One layer of a servo motor's stator core carries the flux of a ten-pole, 33 mm rotor at up to 500 Hz through twelve teeth, each wearing a coil of 44 turns of 0.56 mm wire over 0.2 mm film. The wire must be laid in neat layers by machine, which can't be done through the narrow slot mouths of a finished core. Measured from the shaft's axis, the layer lies in a 60 mm square resin body with corner cuts of 5.4 mm radius about (24.75, 24.75) and 3.8 mm screw holes at (16.3, 26.7), both repeated at quarter turns, and needs at least 1 mm of resin all round; a 1.2 mm earth pin is pressed in 28 mm out at 75° from x. A motor takes 112 layers, or 11.2 million a year.

At 500 Hz eddy currents call for thin sheet, so this is 0.35 mm M270-35A, and 11.2 million a year call for a progressive die.

The sheet is stamped as a closed ring with a 34 mm bore, which leaves a 0.5 mm air gap. For winding it has to open. Each joint of the yoke is sheared from the slot to a small eye, and eleven 0.4 mm bridges remain as hinges. The eyes are slots, 0.7 x 2.2 mm, so that the 30° bend spreads over about 1.6 mm: 0.4 x 0.52/(2 x 1.6) = 6.5% strain. A round hole would concentrate it. The twelfth joint is cut through and has a groove for the closing weld.

Teeth are 4.4 mm wide, and the slot mouths 2.2 mm. One dimple per tooth locks it to the next sheet, also while the core is open. The outline steps in at the screw holes. The earth pin's hole is 0.04 mm tight.

The part in build123d (millimetres):

```python
"""Lamination."""

import math
from build123d import *

TEETH = 12
FIRST_TOOTH = 15
SHEET = 0.35
BORE = 34
CORE_FLAT, CORE_EAR, CORE_NOTCH, CORE_NOTCH_SIDE, CORE_CORNER = 28.8, 18, 23.8, 13.4, 22.2
TOOTH_W, SHOE_BACK, YOKE_IN, SLOT_GAP, SLOT_R = 4.4, 17.9, 24.6, 2.2, 0.4
HINGE_AT, HINGE_EYE, HINGE_CUT = (28.05, 32.4, 27.5), 0.7, 0.01  # each eye leaves a bridge of 0.4 at the core's edge
EYE_L, EYE_R, EYE_BOW_R = 2.2, 0.3, 3.15
EYE_LEAN, EYE_BOW = (0, -30, -11), (0, 0, 14)  # degrees: an eye lies along the edge, and in the core's notch it curves with it
SEAM, SEAM_NOTCH = 9, 2.2  # the one joint that is cut right through, and the groove for its weld
DIMPLE_AT, DIMPLE_D, DIMPLE_H = 22, 1.2, 0.2
CORE_PIN_OUT = 28
CORE_PIN_D = 1.2
PIN_GRIP = 0.04
BASE = (Align.CENTER, Align.CENTER, Align.MIN)


def rounded(corners):
    """A face from (x, y, corner radius) points."""
    with BuildSketch() as sketch:
        Polygon(*[corner[:2] for corner in corners], align=None)
        for radius in sorted({corner[2] for corner in corners} - {0}):
            places = [corner[:2] for corner in corners if corner[2] == radius]
            fillet([v for v in sketch.vertices() if any(math.dist((v.X, v.Y), place) < 1e-5 for place in places)], radius)
    return sketch.sketch if sketch.face().normal_at().Z > 0 else Sketch([-sketch.face()])


def turned(point, angle):
    c, s = math.cos(math.radians(angle)), math.sin(math.radians(angle))
    return (point[0] * c - point[1] * s, point[0] * s + point[1] * c, *point[2:])


def fourfold(corners):
    return [turned(corner, 90 * k) for k in range(4) for corner in corners]


def circle_of(diameter, count, first=0):
    return [turned((diameter / 2, 0), first + 360 * k / count) for k in range(count)]


TOOTH_ANGLES = [FIRST_TOOTH + 360 * k / TEETH for k in range(TEETH)]
SLOT_ANGLES = [360 * k / TEETH for k in range(TEETH)]
DIMPLES = circle_of(2 * DIMPLE_AT, TEETH, FIRST_TOOTH)
CORE_PIN_AT = turned((CORE_PIN_OUT, 0), TOOTH_ANGLES[2])


def slot_edge(u, gap):
    """How far from a tooth's middle something reaches, at u from the axis, that keeps gap from the slot's middle."""
    half = math.pi / TEETH
    return u * math.tan(half) - gap / math.cos(half)


def both_sides(corners):
    return corners + [(x, -y, r) for x, y, r in corners[::-1] if abs(y) > 1e-6]


CORE_CORNERS = fourfold([(CORE_FLAT, CORE_EAR, 0.8), (CORE_CORNER, CORE_EAR, 4), (CORE_CORNER + CORE_EAR - CORE_NOTCH, CORE_NOTCH, 1),
                         (CORE_NOTCH_SIDE, CORE_NOTCH, 2.4), (CORE_NOTCH_SIDE, CORE_FLAT, 0.8)])


def slot_wall(relief, gap, radius=SLOT_R):
    """Along the back of a shoe, the tooth's flank and the yoke, set back into the iron by relief; the tooth lies along x."""
    shoe, flank, yoke = SHOE_BACK - relief, TOOTH_W / 2 - relief, YOKE_IN + relief
    return [(shoe, slot_edge(shoe, gap), 0), (shoe, flank, radius), (yoke, flank, radius), (yoke, slot_edge(yoke, gap), 0)]


def slot_corners(relief):
    """The slot about the x axis, from its opening round to its opening. A relieved slot has no shoes."""
    mouth, wall = BORE / 2 - 2, slot_wall(relief, SLOT_GAP / 2)
    side = [(mouth, TOOTH_W / 2 - relief, 0), wall[2]] if relief else [(mouth, slot_edge(mouth, SLOT_GAP / 2), 0), *wall[:3]]
    return both_sides([turned(corner, -180 / TEETH) for corner in side] + [((YOKE_IN + relief) / math.cos(math.pi / TEETH), 0, SLOT_R)])


YOKE_JOINTS = [(angle, CORE_FLAT, SEAM_NOTCH) if k == SEAM else (angle, HINGE_AT[k % 3], HINGE_EYE) for k, angle in enumerate(SLOT_ANGLES)]


def eye_corners(out, lean, bow):
    """A hinge's eye, for a joint along x. It is a slot, so that the bridge bends over its length and doesn't tear."""
    flanks = (EYE_BOW_R - HINGE_EYE / 2, EYE_BOW_R + HINGE_EYE / 2)
    half = [turned((-radius, EYE_L / 2 - EYE_BOW_R * math.radians(bow), EYE_R), -bow) for radius in flanks]
    if bow:
        outer, inner = [(-radius / math.cos(math.radians(bow)), 0, radius) for radius in flanks]
        half = [outer, *half, inner]
    leaning = [turned((EYE_BOW_R + x, y, r), lean) for x, y, r in both_sides(half)]
    return [(out + x, y, r) for x, y, r in leaning]


HINGE_EYES = [[turned(corner, angle) for corner in eye_corners(out, EYE_LEAN[k % 3], EYE_BOW[k % 3])] for k, (angle, out, _) in enumerate(YOKE_JOINTS) if k != SEAM]
SEAM_AT = turned((CORE_FLAT, 0), SLOT_ANGLES[SEAM])
relief = 0

with BuildPart() as sheet:
    with BuildSketch():
        add(rounded(CORE_CORNERS))
        Circle(BORE / 2, mode=Mode.SUBTRACT)
        with PolarLocations(0, TEETH):
            add(rounded(slot_corners(relief)), mode=Mode.SUBTRACT)
        add([rounded(eye) for eye in HINGE_EYES], mode=Mode.SUBTRACT)
        with Locations(SEAM_AT):
            Circle(SEAM_NOTCH / 2, mode=Mode.SUBTRACT)
        for angle, out, _ in YOKE_JOINTS:
            with Locations(Location(turned((out, 0), angle), angle)):
                Rectangle(out - YOKE_IN, HINGE_CUT, align=(Align.MAX, Align.CENTER), mode=Mode.SUBTRACT)
        with Locations(CORE_PIN_AT):
            Circle((CORE_PIN_D - PIN_GRIP) / 2, mode=Mode.SUBTRACT)
    extrude(amount=SHEET)
    with Locations(*[(*place, SHEET) for place in DIMPLES]):  # dimples lock each tooth to the next sheet's
        Cylinder(DIMPLE_D / 2, DIMPLE_H, align=BASE)
    with Locations(*DIMPLES):
        Cylinder(DIMPLE_D / 2, DIMPLE_H, align=BASE, mode=Mode.SUBTRACT)

result = sheet.part
```
